The outside of a transformer coil needs a cover that holds the last turns, insulates them from the core and survives 120 °C and varnishing. 20,000 a year.

Heights count from the coil former's underside. Its flanges are 93.7 x 60.2 mm with 18 mm corners; the lower is 1.2 mm thick, and the upper starts at 46 mm. The last winding has the same outline and stops 2.5 mm short of each flange. Beneath those gaps lies insulation of 79.0 x 49.5 mm. The core's legs stand 31.75 mm either side of the centre, along the middle 57 mm of the coil; keep 1 mm off them. Past the core's ends the cover may reach 49 mm from the centre. Four leads in 2 mm sleeves rise at one end and need a firm grip.

Black glass cloth tape stands the heat and soaks up varnish, which then binds it to the turns. It is wound on in three steps: into the 2.5 mm gaps before each of the winding's two halves is laid, so that the end turns cannot slip into them, and over everything afterwards. Each lead is laid in before the step that covers it.

On the long sides it is only 0.3 mm thick, which makes the coil 60.8 mm wide and leaves 1.36 mm to each leg. At the ends, outside the core, there is room for padding, and it grows by 1 mm more to 96.3 mm overall.

Below, it covers the rim of the lower flange and tucks in over the last 3 mm. Above, it stops under the upper flange, which stays bare. In the upper gap the tape closes round the four leads, in beds just 2 mm across, so that a pull on a lead ends there.

The part in build123d (millimetres):

```python
"""Outer wrap."""

from build123d import *

UNIT = 25.4 * 5 / 8
STACK = 57
BOBBIN_H = 47.2
BOBBIN_WALL = 1.1
CHEEK_T = 1.2
STACK_PLAY, TONGUE_PLAY = 0.7, 0.4
LEAD_Y = 17
LEAD_SLOT = 3.4
PRIMARY_OD = 0.44
PRIMARY_LAYERS = 16
SECONDARY_OD = 0.65
SECONDARY_LAYERS = 4
HALVES = 2  # of the secondary (the last winding), connected in parallel
FILM_T, TAPE_T = 0.025, 0.3
PACK, NEST = 4, 0.9  # polyester film covers each pack of layers, in which they bed in each other's grooves
SECONDARY_MARGIN = 2.5
BOW, LEAD_BULGE = 1.1, 2
PACK_WIRES = 1 + (PACK - 1) * NEST
PRIMARY_SIDE = BOW * PRIMARY_LAYERS / PACK * (PACK_WIRES * PRIMARY_OD + FILM_T)
SECONDARY_SIDE = BOW * HALVES * SECONDARY_LAYERS / PACK * (PACK_WIRES * SECONDARY_OD + FILM_T)
TUCK, TUCK_H = 1, 3


def grown(outline, end, side):
    length, width, radius = outline
    return length + 2 * end, width + 2 * side, radius + end


BORE = (STACK + STACK_PLAY, 2 * UNIT + TONGUE_PLAY)
TUBE = grown((*BORE, 0), BOBBIN_WALL, BOBBIN_WALL)
PRIMARY = grown(TUBE, PRIMARY_SIDE + LEAD_BULGE, PRIMARY_SIDE)
BARRIER = grown(PRIMARY, TAPE_T, TAPE_T)
SECONDARY = grown(BARRIER, SECONDARY_SIDE + LEAD_BULGE, SECONDARY_SIDE)
WRAP = grown(SECONDARY, TAPE_T, TAPE_T)
WINDING_H = BOBBIN_H - 2 * CHEEK_T
BAYS = 4
PITCH = 13.5
BAY_YS = [(bay - (BAYS - 1) / 2) * PITCH for bay in range(BAYS)]
LEAD_YS = [-LEAD_Y, *BAY_YS[1:-1], LEAD_Y]
POLES = range(1, 2 * BAYS + 1)
X1, X3, X2, X4 = POLES[BAYS:]
LEAD_L = 50
SLEEVE_D = LEAD_BULGE
ANCHOR_DOWN = 1.5
BETWEEN_HALVES = (BARRIER[0] + SECONDARY[0]) / 4
SECONDARY_LEADS = {
    "X1": (X1, (BARRIER[0] + LEAD_SLOT) / 2, LEAD_YS[0], 29),  # start of the inner half, on a pad over the barrier
    "X3": (X3, BETWEEN_HALVES, LEAD_YS[1], 25),  # start of the outer half
    "X2": (X2, BETWEEN_HALVES, LEAD_YS[2], 25),  # finish of the inner half
    "X4": (X4, SECONDARY[0] / 2 - LEAD_BULGE, LEAD_YS[3], 26)}  # finish of the outer half, under the wrap


def lead_beds(leads, top=WINDING_H):
    """The room that the sleeved leads take from their splices up to the flange; turns and tape are wound tight over them."""
    with BuildPart() as beds:
        for _, x, y, free in leads.values():
            with BuildSketch(Plane.XY.offset(top)), Locations((x, y)):
                Circle(SLEEVE_D / 2)
            extrude(amount=free - LEAD_L - ANCHOR_DOWN)
    return beds.part


# Inside, it fills the margins beside the secondary and covers the rim of the lower flange
rooms = [(BARRIER, 0, BOBBIN_H), (SECONDARY, 0, CHEEK_T),
         (SECONDARY, CHEEK_T + SECONDARY_MARGIN, WINDING_H - 2 * SECONDARY_MARGIN)]
with BuildPart() as wrap:
    # It is padded where the coil stands out of the core, and tucks in to the lower flange
    for outline, z in ((WRAP, 0), (grown(WRAP, TUCK, 0), TUCK_H)):
        with BuildSketch(Plane.XY.offset(z)):
            RectangleRounded(*outline)
    loft()
    extrude(wrap.faces().sort_by(Axis.Z)[-1], amount=CHEEK_T + WINDING_H - TUCK_H)
    for outline, z, height in rooms:
        with BuildSketch(Plane.XY.offset(z)):
            RectangleRounded(*outline)
        extrude(amount=height, mode=Mode.SUBTRACT)
    add(lead_beds(SECONDARY_LEADS, CHEEK_T + WINDING_H), mode=Mode.SUBTRACT)

result = wrap.part
```
